A 48 mm motor, shaft down, drives a ball screw by toothed belt inside a prosthetic leg, and this part mounts it on a flat deck and lets the belt be tensioned. From the motor's axis, the screw lies 53.3 mm ahead; the motor has a 16 mm pilot and four M3 threads, 7 mm deep, on a 28 mm circle at 45 degrees, and the deck offers two M4 threads 15.3 mm ahead and 26 mm to either side, while side walls stand 32 mm from the axis. For the shaft and pulley, the deck is cut away within 20 mm to either side of the motor's axis, as far as 17.3 mm ahead of it. Belt pull reaches 137 N besides its pretension, the axis must shift at least 1 mm either way, the space is sheltered but damp, and we build 150 legs a year.

Everything this part does lies in one plane, so it is a flat 3 mm blank of 7075, laser-cut and countersunk. Nothing has to be milled.

The outline wraps a 20 mm radius round the motor and 5.5 mm radii round the two fixing points. That brings it to 31.5 mm from the axis, half a millimetre inside the walls.

Its lower face must slide on the deck. The four M3 screws lie over the deck's opening, where raised heads would clear the edge by 3 mm with the motor moved fully in; countersunk from below, they leave the whole face flat. Their heads take 1.9 mm and leave 1.1 mm of plate above them, which is why it isn't thinner. A 16.1 mm hole centres the motor on its pilot.

The M4 screws pass through slots 4.5 mm wide with 3 mm between end centres. This gives 1.5 mm of shift either way: the motor moves in to hang the belt and out to tighten it.

CAD program (build123d, mm):

```python
"""Motor plate. Its origin is on the motor's axis, on the face that lies on the deck; the slots tension the belt.

It is drawn upside down: the deck's side is on top, at z = 0, and the motor's side at z = -3.
"""

import math
from build123d import *

CLEAR = {3: 3.4, 4: 4.5, 5: 5.5, 6: 6.6}
BELT_CENTRES = 53.28
MOTOR_PILOT_D = 16
MOTOR_PCD = 28
MOTOR_PLATE_T = 3
MOTOR_PLATE_R = 20
MOTOR_PLATE_SCREWS = (-38, 26)
TENSION_SLOT = 3
MOTOR_SCREWS = [(MOTOR_PCD / 2 * math.cos(math.radians(a)), MOTOR_PCD / 2 * math.sin(math.radians(a))) for a in (45, 135, 225, 315)]
HIGH = (Align.CENTER, Align.CENTER, Align.MAX)
SIDES = (-1, 1)


def sunk_hole(size, depth, deeper=0.0):
    """A hole for an ISO 10642 countersunk screw below z = 0."""
    with BuildPart(mode=Mode.PRIVATE) as hole:
        Cylinder(CLEAR[size] / 2, depth, align=HIGH)
        Cone(size / 2, 1.12 * size + deeper, 0.62 * size + deeper, align=HIGH)
    return hole.part


def cut(tool, places):
    with Locations(*places):
        add(tool, mode=Mode.SUBTRACT)


def hull(circles):
    """The face that a band round the circles, listed anticlockwise as (centre, radius), encloses."""
    runs = []
    for (a, ra), (b, rb) in zip(circles, circles[1:] + circles[:1]):
        turn = math.atan2(b[1] - a[1], b[0] - a[0]) - math.acos((ra - rb) / math.dist(a, b))
        out = Vector(math.cos(turn), math.sin(turn))
        runs.append((Vector(a) + out * ra, Vector(b) + out * rb))
    edges = []
    for (start, end), (following, _) in zip(runs, runs[1:] + runs[:1]):
        edges += [Edge.make_line(start, end), Edge.make_tangent_arc(end, end - start, following)]
    return Face(Wire(edges))


slot_x = MOTOR_PLATE_SCREWS[0] + BELT_CENTRES
with BuildPart() as plate:
    with BuildSketch():
        add(hull([((slot_x + 2, -MOTOR_PLATE_SCREWS[1]), 5.5), ((slot_x + 2, MOTOR_PLATE_SCREWS[1]), 5.5), ((slot_x - 2, MOTOR_PLATE_SCREWS[1]), 5.5), ((0, 0), MOTOR_PLATE_R), ((slot_x - 2, -MOTOR_PLATE_SCREWS[1]), 5.5)]))
        Circle(MOTOR_PILOT_D / 2 + 0.05, mode=Mode.SUBTRACT)
        with Locations(*[(slot_x, side * MOTOR_PLATE_SCREWS[1]) for side in SIDES]):
            SlotCenterToCenter(TENSION_SLOT, CLEAR[4], mode=Mode.SUBTRACT)
    extrude(amount=-MOTOR_PLATE_T)
    cut(sunk_hole(3, MOTOR_PLATE_T), MOTOR_SCREWS)

result = plate.part
```
